This part sits between a robot's last drive and its tool flange, and carries a lamp and a circuit board. Heights count from the drive's seam toward the tool.

- Drive, Ø88: pilot Ø71.94, 2 mm long; hub Ø22, from there to height 8. Fifteen M3 screws enter at 45°, inward, crossing Ø59 at height 2, with 5.5 mm of grip. The free sixteenth place has a 3 mm dowel on Ø60 at 82°, seen from the tool like all angles here. The drive's housing has a zero mark in its rim at 90°, and this part needs one to face it.
- Tool flange: seats at 11.5, bore Ø58, six M4 on Ø67 from 30°, 3 mm dowel on Ø67 at 200°.
- Lamp ring: bore Ø73.5, between heights 7.5 and 11.5. Six arms, each 26° wide at 60° steps from 0°, run inward to radius 23.3 between heights 9.1 and 11.4, then rise.
- Board: three M2.5 on Ø48 from 82°, on spacers standing at 13.5.

Peak load is 100 N·m, in twist or tilt. Wires pass the middle. 800 a year.

Everything but the holes, the lamp's slots and a zero mark is round about one axis, so I turn it from 6061-T6, then mill and drill it from both sides.

From the drive up, it has a Ø72 recess 2 mm deep, a Ø88 rim to 7.5 mm, a Ø73.5 hub to 11.5 mm for the lamp ring, and a Ø57.94 pilot to 13.5 mm for the tool flange. The rim makes the shelf that the lamp ring is squeezed against. A Ø26 hole clears the drive's hub and passes the wires.

Six fan-shaped slots let the lamp's arms through. Their floor is at 9 mm, just under the arms and above the tips of the slanted threads. They break the pilot into six arcs, which still centre the flange. The M4 threads stand midway between slots, where the metal is whole.

CAD program (CadQuery, mm):

```python
"""Flange adapter."""

from math import cos, radians, sin, tan
import cadquery as cq

PITCH = {2: 0.4, 2.5: 0.45, 3: 0.5, 4: 0.7, 5: 0.8, 6: 1}
DRILL_POINT = 140
PLAY = 0.06
CLOCKING = 0.2  # room round a dowel's free end: the pilot centres, the dowel only clocks
LEAD, EDGE = 0.5, 0.3  # lead-in chamfer, broken edge
RECESS = 2  # depth of a port's centring recess
LINK_TILT = 45  # of the screws from a drive to its neighbour, so that a straight driver passes the gear
MARK_WIDTH, MARK_DEPTH, MARK_REACH = 1.5, 2, 1.2  # the zero marks that face each other across each seam
FRONT_D, RECESS_D, PORT_HOLE = 88, 72, 26
DOWEL, DOWEL_CIRCLE = 3, 60
LINK_SIZE, LINK_CIRCLE, LINK_COUNT, LINK_GRIP = 3, 59, 16, 5.5  # grip: how far a screw enters its thread
TOOL_RIM = 7.5
LIGHT_WIDTH = 4
TOOL_SIZE, TOOL_CIRCLE, TOOL_COUNT, TOOL_GRIP = 4, 67, 6, 5.8
TOOL_DOWEL, TOOL_DOWEL_LENGTH, TOOL_DOWEL_ANGLE = 3, 8, 200
TOOL_BORE = 58
ADAPTER_HUB = 73.5
ADAPTER_ANGLE = 82  # of the drive's dowel and the first board screw, clear of flange screws and slanted threads
LIGHT_ANGLES = range(0, 360, 60)
LIGHT_FAN = 26
SLOT_FLOOR = 9
SLOT_END = 20
SLOT_CORNER = 3
TOOL_HUB = TOOL_RIM + LIGHT_WIDTH
BOARD_SIZE, BOARD_CIRCLE, BOARD_COUNT, BOARD_GRIP = 2.5, 48, 3, 4.4


def drilled(d, depth, pilot_d=None, pilot_depth=None):
    """The room of a blind hole down from the origin, which ends in the drill's point."""
    points = [(0, 0), (d / 2, 0), (d / 2, -depth)]
    if pilot_d:
        points += [(pilot_d / 2, -depth), (pilot_d / 2, -pilot_depth)]
    r, z = points[-1]
    points.append((0, z - r / tan(radians(DRILL_POINT / 2))))
    return cq.Workplane("XZ").polyline(points).close().revolve(360, (0, 0, 0), (0, 1, 0))


def tapped(size, grip):
    """A blind thread: the tap goes 1.7 pitches past the screw's tip."""
    pitch = PITCH[size]
    depth = round(grip + 1.7 * pitch, 1)
    return drilled(size, depth, size - pitch, depth + 1.6 * pitch)


def placed(tool, spots):
    """Copies of a tool at the points of a workplane."""
    return spots.eachpoint(lambda loc: tool.val().moved(loc), True)


def slot_half_width(x):
    """Of a light guide's slot, at that distance along it."""
    return x * tan(radians(LIGHT_FAN / 2)) + EDGE


recess, rim, hub = RECESS_D / 2, FRONT_D / 2, ADAPTER_HUB / 2
pilot, bore, top = (TOOL_BORE - PLAY) / 2, PORT_HOLE / 2, TOOL_HUB + RECESS

part = (
    cq.Workplane("XZ")
    .polyline([
        (recess, RECESS), (recess, LEAD), (recess + LEAD, 0),
        (rim - LEAD, 0), (rim, LEAD), (rim, TOOL_RIM - 1), (rim - 1, TOOL_RIM),
        (hub, TOOL_RIM), (hub, TOOL_HUB - EDGE), (hub - EDGE, TOOL_HUB),
        (pilot, TOOL_HUB), (pilot, top - LEAD), (pilot - LEAD, top),
        (bore + LEAD, top), (bore, top - LEAD), (bore, RECESS + LEAD), (bore + LEAD, RECESS),
    ])
    .close()
    .revolve(360, (0, 0, 0), (0, 1, 0))
)

# for the light guides
slot = (
    cq.Workplane("XY", origin=(0, 0, SLOT_FLOOR))
    .polyline([(x, side * slot_half_width(x)) for x, side in ((SLOT_END, -1), (rim, -1), (rim, 1), (SLOT_END, 1))])
    .close()
    .extrude(LIGHT_WIDTH + RECESS)
    .edges("|Z")
    .fillet(SLOT_CORNER)
)
for angle in LIGHT_ANGLES:
    part = part.cut(slot.rotate((0, 0, 0), (0, 0, 1), angle))

# In the floor of the port's recess
port = cq.Plane(
    origin=(0, 0, RECESS),
    xDir=(cos(radians(ADAPTER_ANGLE)), sin(radians(ADAPTER_ANGLE)), 0),
    normal=(0, 0, -1),
)
part = part.cut(placed(drilled(DOWEL + CLOCKING, DOWEL + 2), cq.Workplane(port).pushPoints([(DOWEL_CIRCLE / 2, 0)])))

# The slanted screws stand between those of the gear; the dowel takes the first place of their ring
lead = LINK_SIZE / 2 * tan(radians(LINK_TILT))
slanted = tapped(LINK_SIZE, LINK_GRIP + lead).translate((0, 0, lead)).rotate((0, 0, 0), (0, 1, 0), LINK_TILT)
step = 360 / LINK_COUNT
part = part.cut(placed(slanted, cq.Workplane(port).polarArray(LINK_CIRCLE / 2, step, 360 - 2 * step, LINK_COUNT - 1)))

# The first tool screw stands half a step off the x axis
face = cq.Workplane("XY", origin=(0, 0, TOOL_HUB))
part = part.cut(placed(tapped(TOOL_SIZE, TOOL_GRIP), face.polarArray(TOOL_CIRCLE / 2, 180 / TOOL_COUNT, 360, TOOL_COUNT)))

reamed = drilled(TOOL_DOWEL, TOOL_DOWEL_LENGTH / 2, TOOL_DOWEL - 0.2, TOOL_DOWEL_LENGTH / 2 + 0.6)
part = part.cut(placed(reamed, face.polarArray(TOOL_CIRCLE / 2, TOOL_DOWEL_ANGLE, 360, 1)))

board = cq.Workplane("XY", origin=(0, 0, top)).polarArray(BOARD_CIRCLE / 2, ADAPTER_ANGLE, 360, BOARD_COUNT)
part = part.cut(placed(tapped(BOARD_SIZE, BOARD_GRIP), board))

# The zero mark, a round-ended notch in the rim
mark = cq.Workplane("XY").center(0, rim).slot2D(2 * MARK_REACH, MARK_WIDTH, 90).extrude(MARK_DEPTH)
part = part.cut(mark)

result = part
```
